When the upper saddle runs left, its sliding way cover no longer reaches over the screw's motor at the right end of the bed. A fixed cover underneath has to close that end against chips and coolant.

Datum: top of the lower left support post; x right, y up the slope, z off it. Four posts, tapped M6, stand at x 0 and 400, y 0 and 480. The sliding cover's underside is at z 7. At y 592 it turns up into a back leg 689 mm long, leaning 9.4° up the slope. Its right end travels from x −150 to x 690. Plastic runners and rubber wipers go between the two covers, and ours carries part of the other's weight, under 30 kg in all. The bed slopes 45°, so both back legs hang forward; a ledge in front of the sliding one, 664 mm up it and reaching to x 390, holds them.

The motor's top is at z −6 and the bed ends at x 450. Below, a guide strip ends at y −76, with its top at z −5; lap over it. One per machine, 40 a year.

Chips dragged between the two covers would soon scrape paint off, so this is bare 304 stainless. Laser cutting and a single bend need no tooling at 40 a year.

The sheet is 2 mm thick and lies straight on the posts, 6 mm above the motor. That leaves a 5 mm gap under the sliding cover for runners and wipers. The four M6 screws have button heads 3.3 mm high, which pass under it; cap heads, at 6 mm, would catch.

It starts at x −170, so the covers still lap by 20 mm with the saddle fully left, and it ends at x 635, past the end of the bed. The floor is 674 mm wide and begins 2 mm over the guide strip. The back leg is 682 mm long and leans by the same 9.4° as the sliding one, which keeps the gap even all the way up. It can't stand alone: its own weight would bend the 2 mm sheet some 18 mm forward at the top. So it leans through its top runner on the sliding cover, or on the ledge where that cover has run left.

CAD program (OpenSCAD, mm):

```openscad
// Upper fixed cover, drawn in the bed's axes: the brief's datum lies at
// x 1200, y 300, z -369. u and w stand for the brief's y and z.

$fn = 96;

SHEET = 2;
UPPER_RIB_U = 222;
RAILS_U = [300, 780];
FIXED_COVER_X = [1030, 1835];
COVER_GAP = 7;
FIXED_LEG = 676;
UPPER_COVER = [[200, -360], [890, -360], [1003, 320]];
COVER_POSTS_X = [1200, 1600];
CLEARANCE = 6.6;  // M6
BEND = SHEET;  // inside radius
eps = 0.1;

back_leg = UPPER_COVER[2] - UPPER_COVER[1];
way = back_leg / norm(back_leg);
lean = atan2(way[1], way[0]);
sheet_z = UPPER_COVER[0][1] - COVER_GAP;

// As [u, w]: a place up the upper covers' back leg, and off it toward the work.
function on_back_leg(along, off = 0) =
    UPPER_COVER[1] + way * along + [-way[1], way[0]] * off;

// The corner of the parallel of the upper covers' line, to its right.
function inset_corner(by) = UPPER_COVER[1] + by * [tan(lean / 2), -1];

// The bend from the flat leg to the back leg.
function bend_arc(r, steps = 24) =
    [for (i = [0 : steps])
        let (a = -90 + lean * i / steps)
        inset_corner(COVER_GAP - BEND) + r * [cos(a), sin(a)]];

function reversed(points) = [for (i = [len(points) - 1 : -1 : 0]) points[i]];

// Section across X, as [y, z].
module folded() {
    polygon(concat(
        [[UPPER_RIB_U, sheet_z]],
        bend_arc(BEND),
        [on_back_leg(FIXED_LEG, -COVER_GAP),
         on_back_leg(FIXED_LEG, -COVER_GAP - SHEET)],
        reversed(bend_arc(BEND + SHEET)),
        [[UPPER_RIB_U, sheet_z - SHEET]]
    ));
}

// Clearance holes for the cover's screws.
module drill() {
    for (x = COVER_POSTS_X, y = RAILS_U)
        translate([x, y, sheet_z - SHEET - eps])
            cylinder(d = CLEARANCE, h = SHEET + 2 * eps);
}

difference() {
    translate([FIXED_COVER_X[0], 0, 0])
        rotate([90, 0, 90])
            linear_extrude(height = FIXED_COVER_X[1] - FIXED_COVER_X[0])
                folded();
    drill();
}
```
